The roof of a delivery robot needs a centre trim that runs from the camera housing at the front to the mast at the rear, and seats the satellite aerial.
- Datum: the roof's highest point; y rearwards.
- The roof is 3.3 mm ASA, crowned like a ball of 10 m radius.
- The camera housing is 124 mm wide and ends at y = -556.6. The seam to it should be under 1 mm.
- The mast's opening starts at y = 556.
- The aerial is 72 mm across and weighs 110 g. Its M12 stud passes trim and roof at y = -500 and clamps both.
- The trim should also stiffen the roof's middle against a leaning hand.
- Full sun and rain, no visible screws.
- One a robot, 50 robots a year.

The trim is bonded to an ASA roof in full sun, so it is ASA too: both grow alike, and the material stands the light. A shell 1.1 m long and 3 mm thick, at 50 a year, calls for thermoforming over one simple tool.

It follows the roof's 10 m crown with a 0.15 glue line. At 124 wide it matches the camera housing, and it ends 0.6 behind that and 1 before the mast's opening.

From about y = -300 to 210 a strip rises 8 mm. Over the roof it makes a shallow closed box, which is much stiffer than two flat skins. Its sides slope at 45 degrees, so the shell leaves the tool easily and isn't stretched thin at the corners. The front stays flat, as the aerial needs a level seat there.

The router trims the edge and cuts twelve slits, 14 x 4.4, along both sides. The 13 mm hole for the aerial's stud is drilled.

The model, in CadQuery:

```python
"""Spine. The roof's highest point, the brief's datum, lies at (0, 0, 958) here; +y points rearwards and +z up."""

import math
import cadquery as cq

ROOF_Z = 958
ROOF_R = 10000
SKIN = 3
BOND = 0.15
SPINE_X, SPINE_Y, RIB_X, RIB_Y, RIB_H = 62, (-556, 555), 38, (-300, 210), 8  # roof spine and its raised strip
SLITS, SLIT = [(s * 50, y + 22 * k) for s in (1, -1) for y in (-225, 255) for k in (-1, 0, 1)], (14, 4.4)
AERIAL_Y = -500


def cos(degrees):
    return math.cos(math.radians(degrees))


def mirrored(points):
    """Half an outline, completed across its second axis."""
    return [*points, *[(-x, y) for x, y in points[::-1]]]


def box(x0, x1, y0, y1, z0, z1):
    return cq.Workplane(origin=(x0, y0, z0)).box(x1 - x0, y1 - y0, z1 - z0, centered=False)


def crown(inset):
    return (
        cq.Workplane()
        .sphere(ROOF_R - inset)
        .rotate((0, 0, 0), (0, 1, 0), 90)
        .translate((0, 0, ROOF_Z - ROOF_R))
    )


def spine_body(inset):
    """The roof's crown with the spine's raised strip; inset 0 lies on the roof."""
    flank = inset / cos(45)
    low, high = [
        mirrored([
            (RIB_X - h - flank, RIB_Y[1] - h - flank),
            (RIB_X - h - flank, RIB_Y[0] + 70),
            (RIB_X - 12 - h - flank, RIB_Y[0] + h + flank),
        ])
        for h in (-10, 16)
    ]
    strip = (
        cq.Workplane(origin=(0, 0, ROOF_Z - 10))
        .polyline(low).close()
        .workplane(offset=26)
        .polyline(high).close()
        .loft(ruled=True)
        .intersect(crown(inset - RIB_H))
    )
    return (
        box(-SPINE_X - 20, SPINE_X + 20, SPINE_Y[0] - 20, SPINE_Y[1] + 20, ROOF_Z - 30, ROOF_Z + 30)
        .intersect(crown(inset))
        .union(strip)
    )


openings = (
    cq.Workplane(origin=(0, 0, ROOF_Z))
    .pushPoints(SLITS)
    .slot2D(*SLIT, 90)
    .pushPoints([(0, AERIAL_Y)])
    .circle(6.5)
    .extrude(25, both=True)
)

result = (
    spine_body(-BOND - SKIN)
    .intersect(box(-SPINE_X, SPINE_X, *SPINE_Y, ROOF_Z - 25, ROOF_Z + 25))
    .cut(spine_body(-BOND))
    .cut(openings)
)
```
